Customers' tooling needs a universal mounting surface on a linear axis's carriage, which offers two ribs, 11 mm wide and 138 mm long, at ±33 mm across. The ribs have M6 threads at ±30.5 and ±64.5 mm from mid-length. The left one also has two 7 mm centring rings at ±47.5 and a grease inlet at −6 mm, whose own O-ring seals on the plate's underside. The axis's fixed cover and housing lie 1.5 mm below the ribs' tops. Loads reach 350 kg and 7 kN along the travel. The tooling comes with M5 screws and 9 mm centring sleeves, at ±18.5 across by ±20 and ±76 along, and at ±44 across on mid-length; or with M5 square nuts in two rows 20 mm apart. The pattern also has 5 mm dowel holes at 44 to the left by ±51 along, and on the middle line grease ports at −44, −33, 22 and 33 and blind 8 mm holes at −22 and 44. Side brackets use M4 square nuts. A grease gun must reach the inlet from either end with tooling fitted. Up to 24 mm of height and 125 mm of width are free. 500 a year.

Nut slots along the top and edges make this an extrusion: 6063-T6, 110 mm wide, sawn to 168 mm so the outer sleeves at ±76 have metal round them. Both faces are milled flat and the plate is anodised black.

The thickness follows from the screws over the ribs: 5.5 mm of grip, 6 of head, 0.5 clearance and a groove 4 deep make 16. Bars laid in the grooves hide the heads. Eight M6 screws at 9 N m clamp about 60 kN, and at 0.15 friction they hold 9 kN, above the 7 kN thrust.

The die also forms a 5 mm duct down the middle. With a nipple thread at each end, one cross drilling and a short one down, it feeds the grease inlet from either end. M4 plugs close the mouth of the cross drilling and the four ports on top.

Two 7 mm seats lie on the left only, so the plate cannot be fitted the wrong way round. The given pattern is tight: 1 mm of metal remains between the inner M5 threads and the nut slots. The M5 threads go right through, so tooling screws may reach at most 16 mm below the plate's top; beyond 17.5 mm they scrape the fixed cover or housing.

CAD program (CadQuery, mm):

```python
"""Adapter plate."""

import cadquery as cq

WIDTH = 110
TRACK = 33  # the ribs lie this far to each side
CORE = {3: 2.5, 4: 3.3, 5: 4.2, 6: 5}  # tap drills
CLEAR = {3: 3.4, 4: 4.5, 6: 6.6}
PITCH = {3: 0.5, 4: 0.7, 5: 0.8, 6: 1}
DIE_R = 0.4
RUNNER_Y = 47.5  # the ring seats lie this far to each side of mid-length
RIB_HOLE_STEP, RING_SEAT_D, RING_SEAT_DEEP = 17, 7, 1.6  # an M6 to each side of a ring seat
RECESS_HOLES = (-18, -6, 6, 18)
GREASE_D = 2.5
GREASE_PORT_Y = RECESS_HOLES[1]
PLUG_L = 4
NIPPLE_TAP = 7.5
PLATE_L, PLATE_T = 168, 16
TOP_SLOT_X, TOP_SLOT = 10, (6, 3, 10, 4.5)  # neck, lip and room for DIN 557 M5 square nuts
EDGE_SLOT_Z, EDGE_SLOT = 9.5, (4.5, 2, 7.5, 3.5)  # for DIN 562 M4 square nuts
GROOVE_W, GROOVE_DEEP = 11, 4
BAR_TAP = 6
PLATE_SINK_D = 10.5
PLATE_GRIP = 5.5
LOAD_SEAT_D, LOAD_SEAT_DEEP = 9, 2.1
LOAD_SEATS_X, LOAD_SEATS_Y, OUTER_SEAT_X = 18.5, (20, 76), 44
PLATE_DOWEL_D, PLATE_DOWEL_Y, PLATE_DOWEL_DEEP = 5, 51, 8
MID_SEAT_D, MID_SEAT_DEEP, MID_HOLE_DEEP = 8, 2, 6
MID_PORTS_Y, MID_HOLES_Y = (-44, -33, 22, 33), (-22, 44)
DUCT_Z, CROSS_DUCT_Z, CROSS_DUCT_STEP = 5, 3, 32  # grease ways
SIDES = (-1, 1)
HALF = WIDTH / 2
RUNNERS = [(s * TRACK, t * RUNNER_Y) for s in SIDES for t in SIDES]
RIB_SPOTS = [(x, y + t * RIB_HOLE_STEP) for x, y in RUNNERS for t in SIDES]
CENTRING_SPOTS = RUNNERS[:2]  # both on the left rib, so that the plate seats only with its grease outlet over the inlet
LOAD_SEATS = [(s * LOAD_SEATS_X, t * y) for s in SIDES for t in SIDES for y in LOAD_SEATS_Y] + [(s * OUTER_SEAT_X, 0) for s in SIDES]
PLATE_DOWELS = [(-OUTER_SEAT_X, t * PLATE_DOWEL_Y) for t in SIDES]


def holes(body, face, spots, *steps):
    """Stepped holes, each step a diameter and a depth, sunk into the body from the workplane face."""
    for d, deep in steps:
        body = body.copyWorkplane(face).pushPoints(spots).circle(d / 2).cutBlind(-deep)
    return body


def tapped(size, deep):
    """A blind thread, drilled three pitches deeper."""
    return (size, deep), (CORE[size], deep + 3 * PITCH[size])


def t_slot(neck, lip, room, room_h):
    """A T-slot along y that opens toward +z at the origin."""
    nut_room = (
        cq.Workplane("XZ", origin=(0, 0, -lip - room_h / 2))
        .rect(room, room_h)
        .extrude(PLATE_L, both=True)
        .edges("|Y")
        .fillet(DIE_R)
    )
    return cq.Workplane("XZ").rect(neck, 2 * lip).extrude(PLATE_L, both=True).union(nut_room)


floor = PLATE_T - GROOVE_DEEP
top_face = cq.Workplane("XY", origin=(0, 0, PLATE_T))
floor_face = cq.Workplane("XY", origin=(0, 0, floor))
bottom_face = cq.Workplane("XY")
front_end = cq.Workplane("XZ", origin=(0, -PLATE_L / 2, DUCT_Z))
back_end = cq.Workplane("ZX", origin=(0, PLATE_L / 2, DUCT_Z))
left_edge = cq.Workplane("ZY", origin=(-HALF, GREASE_PORT_Y, CROSS_DUCT_Z))

plate = cq.Workplane("XY").box(WIDTH, PLATE_L, PLATE_T, centered=(True, True, False))
for s in SIDES:
    plate = plate.cut(t_slot(*TOP_SLOT).translate((s * TOP_SLOT_X, 0, PLATE_T)))
    plate = plate.cut(t_slot(*EDGE_SLOT).rotate((0, 0, 0), (0, 1, 0), 90 * s).translate((s * HALF, 0, EDGE_SLOT_Z)))
plate = (
    plate.copyWorkplane(top_face)
    .pushPoints([(s * TRACK, 0) for s in SIDES])
    .rect(GROOVE_W, PLATE_L)
    .cutBlind(-GROOVE_DEEP)
)
plate = holes(plate, front_end, [(0, 0)], (CORE[6], PLATE_L))

plate = holes(plate, floor_face, RIB_SPOTS, (PLATE_SINK_D, floor - PLATE_GRIP), (CLEAR[6], floor))
plate = holes(plate, floor_face, [(s * TRACK, 0) for s in SIDES], *tapped(3, BAR_TAP))
plate = holes(plate, top_face, LOAD_SEATS, (LOAD_SEAT_D, LOAD_SEAT_DEEP), (5, PLATE_T))
plate = holes(plate, top_face, PLATE_DOWELS, (PLATE_DOWEL_D, PLATE_DOWEL_DEEP))
plate = holes(plate, top_face, [(0, y) for y in MID_HOLES_Y], (MID_SEAT_D, MID_HOLE_DEEP))
plate = holes(
    plate,
    top_face,
    [(0, y) for y in MID_PORTS_Y],
    (MID_SEAT_D, MID_SEAT_DEEP),
    (4, MID_SEAT_DEEP + PLUG_L + 1),
    (CORE[4], PLATE_T - DUCT_Z),
)
plate = plate.copyWorkplane(bottom_face).pushPoints(CENTRING_SPOTS).circle(RING_SEAT_D / 2).cutBlind(RING_SEAT_DEEP)

# Grease runs from a nipple at either end along the duct, across to the left and down into the rib's grease inlet
for end in (front_end, back_end):
    plate = holes(plate, end, [(0, 0)], (6, NIPPLE_TAP))
plate = holes(plate, left_edge, [(0, 0)], (4, PLUG_L + 1), (CORE[4], CROSS_DUCT_STEP), (GREASE_D, HALF))
plate = plate.copyWorkplane(bottom_face).pushPoints([(-TRACK, GREASE_PORT_Y)]).circle(GREASE_D / 2).cutBlind(CROSS_DUCT_Z)

result = plate
```
